A 3.5 kg cleaning robot needs tyres that grip wet tile, wood and carpet and cross door sills. The axle runs 35 mm above the floor. The acetal hub has a rim of 30.6 mm radius, with a bead round its middle, 2 mm wide and 1.2 mm high. From 1 to 7.5 mm to either side of the middle, 12 cross ribs stand 1.1 mm high. The wheel well leaves a width of 22 mm and a radius of 38 mm, but only 36.4 mm at the front and rear edges of the opening in its roof. Each tyre carries up to 17 N and pushes with as much at stall. The two of each robot make 600,000 a year.

Acetal bonds to almost nothing, so the tyre must lock on by shape. I injection mould TPU round the finished hub. It fills in over the bead, which keeps it from walking sideways, and between the 24 ribs, which drive it. At stall the ribs see 0.58 N m / 0.031 m = 19 N, or about 0.1 MPa on their flanks.

The tyre is 70 mm across, to suit the axle height, and 20 mm wide. It is 3.3 mm thick under the tread and 2.1 mm over the bead.

On wet floors, edges grip and grooves carry the water away. Each side has 24 shoulder blocks and 24 tapered middle blocks set half a pitch between them, all 1.1 mm high. A 1 mm gap runs round the middle, where the mould parts, so no flash lies on a running face. The grooves between middle and shoulder are undercut, but at 1.1 mm the soft blocks strip out of the mould's halves without slides.

The part in build123d (millimetres):

```python
"""Tyre."""

from build123d import *

SIDES = (1, -1)  # left, right
DRAFT = 0.6
TYRE_D = 70
TYRE_W = 20
TREADS = 24
TREAD_DEPTH = 1.1
HUB_R = 30.6
RIM_KEY = 1.2
RIM_KEYS = 12


def rect(x0, x1, y0, y1, r=0):
    with BuildSketch() as sketch:
        with Locations(((x0 + x1) / 2, (y0 + y1) / 2)):
            Rectangle(abs(x1 - x0), abs(y1 - y0))
        if r:
            fillet(sketch.vertices(), r)
    return sketch.sketch


def disc(d, *points):
    with BuildSketch() as sketch:
        with Locations(*(points or [(0, 0)])):
            Circle(d / 2)
    return sketch.sketch


def outline(points):
    """A polygon; a third number rounds that corner."""
    flat = [tuple(p[:2]) for p in points]
    clockwise = sum((b[0] - a[0]) * (b[1] + a[1]) for a, b in zip(flat, flat[1:] + flat[:1])) > 0
    with BuildSketch() as sketch:
        Polygon(*(flat[::-1] if clockwise else flat), align=None)
        for x, y, r in (p for p in points if len(p) > 2):
            fillet(sketch.vertices().sort_by_distance((x, y, 0))[0], r)
    return sketch.sketch


def prism(sketch, z0, z1, draft=DRAFT):
    """A sketch, or a list of them, at height z0, drawn to z1 and narrowing by the draft on the way."""
    solids = []
    for face in [f for one in (sketch if isinstance(sketch, list) else [sketch]) for f in one.faces()]:
        solid = Solid.extrude(Pos(0, 0, z0) * face, (0, 0, z1 - z0))
        if draft:
            sides = [f for f in solid.faces() if abs(f.normal_at().Z) < 0.5]
            solid = solid.draft(sides, Plane((0, 0, z0), z_dir=(0, 0, z1 - z0)), draft)
        solids.append(solid)
    return Part(solids)


def remove(*solids):
    add(list(solids), mode=Mode.SUBTRACT)


def turned(profile, at=(0, 0), seam=0):
    """A profile of (radius, z) turned about an upright axis."""
    return Pos(*at) * Rot(0, 0, seam) * Solid.revolve(Plane.XZ * outline(profile).face(), 360, Axis.Z)


def along_x(sketch, x0, x1, draft=0):
    """A sketch in (y, z), drawn along x."""
    return Plane.YZ * prism(sketch, x0, x1, draft)


def rim_line():
    """The rim's outside from face to face, as (radius, z); its bead keeps the tyre from walking off."""
    mid = TYRE_W / 2
    return [(HUB_R - 0.1, 0.5), (HUB_R, mid - 1), (HUB_R + RIM_KEY, mid - 1), (HUB_R + RIM_KEY, mid + 1), (HUB_R, mid + 1), (HUB_R - 0.1, TYRE_W - 0.5)]


def rim_keys():
    """Cross ribs to both sides of the bead, which drive the tyre."""
    mid, ribs = TYRE_W / 2, [Rot(0, 0, 360 * (k + 0.5) / RIM_KEYS) * rect(HUB_R - 1, HUB_R + RIM_KEY - 0.1, -0.9, 0.9) for k in range(RIM_KEYS)]
    return [prism(ribs, mid + s, mid + s * 7.5) for s in SIDES]


r, pitch = TYRE_D / 2, 360 / TREADS
with BuildPart() as tyre:
    add(turned([(HUB_R - 0.1, 0), (r - TREAD_DEPTH, 0), (r - TREAD_DEPTH, TYRE_W), (HUB_R - 0.1, TYRE_W), *rim_line()[::-1]], seam=pitch / 4))
    remove(*rim_keys())
    mid, blocks = TYRE_W / 2, []
    for s in SIDES:
        shoulder = outline([(-3.9, mid + s * mid), (3.9, mid + s * mid), (3.9, mid + s * 5.6), (-3.9, mid + s * 5.6)])
        middle = outline([(-3.8, mid + s * 0.5), (3.8, mid + s * 0.5), (1.9, mid + s * 4.4), (-1.9, mid + s * 4.4)])
        pair = [along_x(sketch, r - 2, r + 1) & prism(disc(TYRE_D, (0, 0)), 0, TYRE_W, 0) for sketch in (shoulder, middle)]
        blocks += [Rot(0, 0, pitch * (k + j / 2)) * block for k in range(TREADS) for j, block in enumerate(pair)]
    add(blocks)

result = tyre.part
```
